Behind two of the arm's drives the housing is open for service, and each opening needs a lid. That makes 400 a year.

Measure heights from the barrel's closed end, with x along the arm. The finished outside must continue the housing: a 90 mm barrel running along +x, through 16 mm blends, into a back 62 mm wide, its outer face crowned to 300 mm radius and its edges rounded to 14 mm.

The housing ends in a flat machined rim, about 4.6 mm wide at its narrowest. It crosses the axis at height 28 mm, slopes 23° down toward +x, and stops at x = 56 mm. Three M3 threads, 7 mm deep, lie in 9 mm spot faces at (−37.5, 0) height 45 and (46, ±14) height 13, square to the axis.

A self-adhesive foam loop, 3 mm thick and 2.5 mm wide, seals the rim and wants squeezing to 2 mm. Boards and wires fill the middle, so keep it free. Expect coffee drips, damp cloths and repeated removal.

The screws run along the barrel, while the seal must be pressed square to a rim that slopes 23°. A plain two-part mould would not release both directions, so I print the lid from PA12 powder and paint it.

It is a shell of 2.5 mm. Three bosses of 8.4 mm stand on the housing's seats and stop the lid 0.4 mm above the rim. The bosses, not the technician's hand, therefore set the squeeze. The foam lies in a groove 3 mm wide and 1.6 mm deep, and 1.6 + 0.4 gives the 2 mm asked for. A lip of 0.8 mm hides it from outside, and 1.5 mm of nylon backs it, thinning to about 1 mm where the outer edges round off near the thin end.

Each boss has a 2.5 mm floor with a 3.6 mm hole, under a 6 mm well that sinks an M3 cap head. Webs tie the wells to the wall. At the thin end the seam is 0.3 mm.

The three screws pass inside the foam loop with 0.3 mm of open space round each, so what runs into an open well can creep under the head and between boss and seat to the boards. A soft silicone plug therefore closes each well. It is 6.4 mm across, 0.4 mm over the well, and 5 mm long, with a 2 mm nib on its outer end by which tweezers pull it out for service. Push it in only until the nib is level with the surface: the well at x = −37.5 mm runs about 38 mm down to its screw head, where the plug would be out of reach. The other two wells have 7.2 mm above the head for the 7 mm of plug and nib, and trapped air would push the plug back. Slide it in beside a thin nylon thread, which lets the air out, and then draw the thread.

CAD program (build123d, mm):

```python
"""Upper arm cover, in its housing's frame: z = 0 is the barrel's mouth, and the closed end, from which heights count, lies at z = -140."""

import functools
import math
from dataclasses import dataclass
from build123d import *

FOREARM = 290  # length of the arm's longest link; here it only makes the crowning cylinder long enough
CROWN = 300  # radius across the inner and outer faces of the long links
THROAT = 2  # inside corner of the mitred housings
COVER_WALL = 2.5
COVER_GAP, COVER_SEAM = 0.4, 0.3  # over the rim, and at the cover's thin end
GASKET_GAP = 2
GROOVE_WIDE, GROOVE_LIP, GROOVE_ROOF = 3, 0.8, 1.5  # the gasket's groove in the cover
COVER_BOSS, COVER_WELL, COVER_HOLE, COVER_FLOOR = 8.4, 6, 3.6, 2.5  # a soft silicone plug, 6.4 across, closes each well
LUG_SPOT = 9
BAND_THICK = 1.5
BEARING_WIDE = 5
SEAL_BOSS = 2.5
SLEEVE_FLANGE = 4
SLEEVE_WALL = 6
REAR_PLATE = 6
BEARING_SHOULDER = 1.5
READER_GAP = 1.4  # board to ring, 0.5 clear of the reader
RING_HUB_LIP = 1
STACK_PILLAR = 10
BOARD_THICK = 1.6
BRACKET_THICK = 2.5


@dataclass(frozen=True)
class Size:
    """One size of joint."""
    name: str
    d: float
    band: float
    spigot: float  # output flange in the next link's neck
    rim_bore: float
    web: float
    gear_d: float
    gear_back: float
    output_d: float
    cup_d: float
    boss_bore: float  # of the flexspline's bolt boss, H7
    case_circle: float
    case_holes: int
    case_screw: tuple
    holding_screw: tuple
    output_circle: float
    neck_screw: tuple
    neck_screw_at: float
    neck_dowel: tuple
    waist: float
    stator_d: float
    stator_long: float
    rotor_d: float
    lead_radius: float
    brake_long: float
    ratio: int  # flexspline held and ring out: one more than the reducer's name says
    rated: float  # N m: motor x ratio x 0.7, within the gear's lasting torque
    peak: float  # N m: the gear's repeated peak

    neck = property(lambda s: s.d - 2 * BAND_THICK)
    rim_top = property(lambda s: s.band + 1)
    seal_d = property(lambda s: s.gear_d + 2)
    seat = property(lambda s: s.gear_back - SLEEVE_FLANGE)
    sleeve_d = property(lambda s: s.stator_d + 2 * SLEEVE_WALL)
    ledge_bore = property(lambda s: s.case_circle - 2 * s.case_screw[0])
    sleeve_front = property(lambda s: s.gear_back + SEAL_BOSS)
    front_bearing = property(lambda s: s.gear_back - 2.5 - BEARING_WIDE)
    stator_front = property(lambda s: s.front_bearing - 1)
    stator_back = property(lambda s: s.stator_front - s.stator_long)
    rotor_front = property(lambda s: s.stator_front - 2)
    sleeve_back = property(lambda s: s.stator_back - 3.5)
    plate_back = property(lambda s: s.sleeve_back - REAR_PLATE)
    rear_bearing = property(lambda s: s.plate_back + BEARING_SHOULDER)
    pillar = property(lambda s: s.brake_long + 8)
    encoder = property(lambda s: s.plate_back - s.pillar)
    motor_ring = property(lambda s: s.encoder + READER_GAP)
    output_ring = property(lambda s: s.encoder - BOARD_THICK - READER_GAP)
    shaft_tail = property(lambda s: s.motor_ring + RING_HUB_LIP)
    board = property(lambda s: s.encoder - BOARD_THICK - STACK_PILLAR)
    bracket = property(lambda s: s.board - BOARD_THICK - STACK_PILLAR - BRACKET_THICK)


LARGE = Size("Large", d=90, band=12, spigot=78, rim_bore=64, web=5, gear_d=80, gear_back=-32, output_d=60, cup_d=44, boss_bore=60,
             case_circle=74, case_holes=12, case_screw=(3, 30), holding_screw=(3, 22), output_circle=54,
             neck_screw=(4, 10), neck_screw_at=6.8, neck_dowel=(4, 10), waist=17,
             stator_d=50, stator_long=22, rotor_d=31, lead_radius=22, brake_long=17, ratio=121, rated=50, peak=70)


@dataclass(frozen=True)
class Lid:
    """The slanting cut that parts a cover from its housing. Heights count from the barrel's closed end."""
    height: float  # of the cut, on the axis
    slant: float
    tongue: float  # from the axis to the cover's thin end
    heel_screw: tuple  # x, height of its seat
    side_screws: tuple  # x, y, height of their seats


@dataclass(frozen=True)
class Link:
    """A casting: a barrel along -z from its mouth, and a branch along +x, round (a mitred elbow) or boxy (a long link's back)."""
    size: Size
    length: float
    reach: float
    corner: float
    lid: Lid = None
    wide: float = 0
    thick: float = 0
    blend: float = 0
    taper: float = 0
    splice: float = 0
    socket: bool = False

    depth = property(lambda k: k.length - k.size.d / 2)
    end_thick = property(lambda k: round(k.thick - k.reach * math.tan(math.radians(k.taper))))


ARM_LID = Lid(height=28, slant=23, tongue=56, heel_screw=(-37.5, 45), side_screws=(46, 14, 13))
ARM_ROOT = Link(LARGE, length=140, reach=100, corner=14, lid=ARM_LID, wide=62, thick=80, blend=16, splice=18, socket=True)


def sin(angle):
    return math.sin(math.radians(angle))


def cos(angle):
    return math.cos(math.radians(angle))


UP = (Align.CENTER, Align.CENTER, Align.MIN)
DOWN = (Align.CENTER, Align.CENTER, Align.MAX)
FLIP = Rot(180, 0, 0)


def elbow_skin(link, inset):
    """Two barrels of one diameter that meet in a mitre, rounded at heel and throat."""
    r, heel, throat = link.size.d / 2 - inset, link.corner - inset, THROAT + inset
    mitres = []
    with BuildPart() as part:
        for angle in range(0, 91, 15):
            outer = Vector(-r + heel * (1 - cos(angle)), 0, -link.depth - r + heel * (1 - sin(angle)))
            inner = Vector(r + throat * (1 - cos(angle)), 0, -link.depth + r + throat * (1 - sin(angle)))
            mitres.append(Plane((outer + inner) / 2, x_dir=inner - outer, z_dir=(inner - outer).cross(Vector(0, 1, 0))))
            with BuildSketch(mitres[-1]):
                Ellipse((inner - outer).length / 2, r)
        loft()
        branch = Plane((link.reach, 0, -link.depth), x_dir=(0, 0, 1), z_dir=(1, 0, 0))
        for end, mitre, keep in ((Plane.XY, mitres[0], Keep.TOP), (branch, mitres[-1], Keep.BOTTOM)):
            with BuildPart():
                with BuildSketch(end):
                    Circle(r)
                extrude(amount=-2 * link.length)
                split(bisect_by=mitre, keep=keep)
    return part.part


def tee_skin(link, inset):
    """A barrel and a crowned, boxy back that share their outer face, blended where they meet."""
    r, corner, crown = link.size.d / 2 - inset, link.corner - inset, CROWN - inset
    with BuildPart() as part:
        Cylinder(r, link.length + 10, align=DOWN, rotation=(0, 0, 180))
        with BuildSketch(Plane.YZ) as back:
            with Locations((0, -link.length - 10)):
                Rectangle(link.wide - 2 * inset, link.thick + 20, align=(Align.CENTER, Align.MIN))
            with Locations((0, link.thick - link.length - CROWN)):
                Circle(crown, mode=Mode.INTERSECT)
            fillet(back.vertices().group_by(Axis.Y)[-1], corner)
        extrude(amount=link.reach)
        with Locations(Pos(0, 0, -link.length) * Rot(0, -link.taper, 0) * Pos(0, 0, CROWN)):
            Cylinder(crown, 2 * FOREARM, rotation=(0, -90, 0), mode=Mode.INTERSECT)
        on_barrel = lambda p: p.X > 0 and abs(math.hypot(p.X, p.Y) - r) < 0.01
        fillet([e for e in part.edges() if all(on_barrel(e @ t) for t in (0, 0.5, 1))], link.blend + inset)
        fillet([e for e in part.faces().sort_by(Axis.Z)[0].edges() if e.center().X < link.reach - 0.1], corner)
    return part.part


@functools.cache
def skin(link, inset=0):
    """The outer body of a link and its cover, or what lies inset within it."""
    return (tee_skin if link.wide else elbow_skin)(link, inset)


def lid_plane(link):
    """The rim under a cover, looking outward."""
    slant = link.lid.slant
    return Plane((0, 0, link.lid.height - link.length), x_dir=(cos(slant), 0, -sin(slant)), z_dir=(-sin(slant), 0, -cos(slant)))


def lid_space(link, gap=0, seam=None):
    """All that lies on the cover's side of the seam."""
    with BuildPart() as part:
        with BuildSketch(lid_plane(link).offset(gap)):
            Rectangle(3 * link.size.d, 2 * link.size.d)
        extrude(amount=link.size.d)
        split(bisect_by=Plane.YZ.offset(link.lid.tongue - (seam or gap)), keep=Keep.BOTTOM)
    return part.part


@functools.cache
def groove_edge(link):
    """The outer edge of the gasket's groove, on the rim's plane: it leaves the cover a full lip from the seam up to the groove's roof."""
    planes = [lid_plane(link).offset(high) for high in (COVER_GAP, GASKET_GAP)]
    with BuildPart():
        foot, roof = [plane.to_local_coords(section(skin(link, GROOVE_LIP), plane, mode=Mode.PRIVATE)) for plane in planes]
    return (foot & roof).face().outer_wire()


def groove_outline(link, inset):
    """What lies inset within that edge, cut off straight at the cover's thin end."""
    edge, stations = groove_edge(link), [k / 120 for k in range(120)]
    across = [(edge @ t, (edge % t).cross(Vector(0, 0, 1))) for t in stations]
    with BuildSketch() as sketch:
        with BuildLine():
            Spline(*[p - n * math.copysign(inset, n.dot(p)) for p, n in across], periodic=True)
        make_face()
        split(bisect_by=Plane.YZ.offset((link.lid.tongue - COVER_SEAM) / cos(link.lid.slant) - GROOVE_LIP - inset), keep=Keep.BOTTOM)
    return sketch.sketch


def rim_shelf(link, low, high):
    """The shelf round a cover's opening, in to the groove's inner lip, between two heights over the rim."""
    with BuildPart() as part:
        with BuildSketch(lid_plane(link).offset(low)):
            with Locations((link.lid.tongue / cos(link.lid.slant), 0)):
                Rectangle(2 * link.size.d, 2 * link.size.d, align=(Align.MAX, Align.CENTER))
            add(groove_outline(link, GROOVE_WIDE + GROOVE_LIP), mode=Mode.SUBTRACT)
        extrude(amount=high - low)
    return part.part


def gasket_section(link, wide):
    """A loop along the middle of the groove."""
    with BuildSketch() as sketch:
        add(groove_outline(link, (GROOVE_WIDE - wide) / 2))
        add(groove_outline(link, (GROOVE_WIDE + wide) / 2), mode=Mode.SUBTRACT)
    return sketch.sketch


def lug_places(link):
    """The three seats of a cover, looking toward it."""
    (heel, heel_high), (x, y, high) = link.lid.heel_screw, link.lid.side_screws
    return [Pos(px, py, h - link.length) * FLIP for px, py, h in ((heel, 0, heel_high), (x, y, high), (x, -y, high))]


def lug_outlines(link, wide):
    """From each of a cover's seats to the nearest wall, with 1 of stock over the seat."""
    outlines, r = [], link.size.d / 2
    for place, toward in zip(lug_places(link), (180, 90, -90)):
        x, y, z = place.position
        with BuildSketch(Plane.XY.offset(z - 1)) as sketch:
            with Locations(Pos(x, y) * Rot(0, 0, toward) * Pos(r / 2, 0)):
                SlotCenterToCenter(r, wide)
        outlines.append(sketch.sketch)
    return outlines


link = ARM_ROOT

with BuildPart() as part:
    add(lid_space(link, COVER_GAP, COVER_SEAM))
    with BuildPart(mode=Mode.SUBTRACT):
        add(skin(link, COVER_WALL))
        split(bisect_by=Plane.YZ.offset(link.lid.tongue - COVER_SEAM - COVER_WALL), keep=Keep.BOTTOM)
        for web in lug_outlines(link, LUG_SPOT):
            extrude(web, amount=link.size.d, both=True, mode=Mode.SUBTRACT)
        add(rim_shelf(link, 0, GASKET_GAP + GROOVE_ROOF), mode=Mode.SUBTRACT)
    with Locations(*lug_places(link)):
        Cylinder(COVER_BOSS / 2, link.size.d, align=UP)
    add(skin(link), mode=Mode.INTERSECT)
    with BuildSketch(lid_plane(link).offset(GASKET_GAP)):
        add(gasket_section(link, GROOVE_WIDE))
    extrude(amount=-GASKET_GAP, dir=lid_plane(link).z_dir, mode=Mode.SUBTRACT)
    with Locations(*lug_places(link)):
        Cylinder(COVER_HOLE / 2, COVER_FLOOR, align=UP, mode=Mode.SUBTRACT)
        with Locations((0, 0, COVER_FLOOR)):
            Cylinder(COVER_WELL / 2, link.size.d, align=UP, mode=Mode.SUBTRACT)

result = part.part
```
